Measured along the strut from the skid's axis:
- It joins a drone's landing skid to its body, leaning 25 degrees from the vertical, sideways.
- Lower socket: 16 mm bore from 7 to 32 mm. An M3 bolt crosses it at 19 mm, in the plane of the lean.
- Upper socket: 16.2 mm bore from 114.3 to 138 mm. An M3 bolt crosses it at 120 mm, parallel to the skid.
- Both sockets are slit nylon and pinch the strut.
- Load: a touchdown at 0.7 m/s pushes straight up on the skid with 328 N.
- Wet floors, grit, and some knocks in transport.
- Needed: 100 a year.

Leaning the leg turns part of the landing force into bending. Of the 328 N, 328 x sin 25° = 139 N acts across the strut. At the mouth of the upper socket, 114 mm up, that makes 15.8 N m.

A 16 x 1 mm tube has a section modulus of 166 mm³, so it sees 95 MPa, plus 6 MPa of direct compression. In 6061-T6 that leaves a factor of more than two. A solid bar would weigh over four times as much.

The tube is sawn to 131 mm and fills both sockets to their floors. The 3.4 mm holes are drilled in a jig, 12 mm from the lower end and 18 mm from the upper, at right angles. The upper one lies on the neutral line of the bending. The lower one cuts the most stressed fibres, but there the lever is only 19 mm. Anodising protects the surface.

The part in CadQuery (millimetres):

```python
"""Leg strut. z runs up the tube from its lower end, which is 7 mm above the skid's axis; x lies in the plane of the lean."""

import cadquery as cq

M3_CLEAR = 3.4
TUBE_D = 16
TUBE_WALL = 1
STRUT_L = 131
STRUT_HOLE = 12
STRUT_TOP_HOLE = 18

tube = cq.Workplane("XY").circle(TUBE_D / 2).circle(TUBE_D / 2 - TUBE_WALL).extrude(STRUT_L)
lower_hole = (
    cq.Workplane("YZ", origin=(0, 0, STRUT_HOLE))
    .circle(M3_CLEAR / 2)
    .extrude(TUBE_D, both=True)
)
upper_hole = (
    cq.Workplane("XZ", origin=(0, 0, STRUT_L - STRUT_TOP_HOLE))
    .circle(M3_CLEAR / 2)
    .extrude(TUBE_D, both=True)
)

result = tube.cut(lower_hole).cut(upper_hole)
```
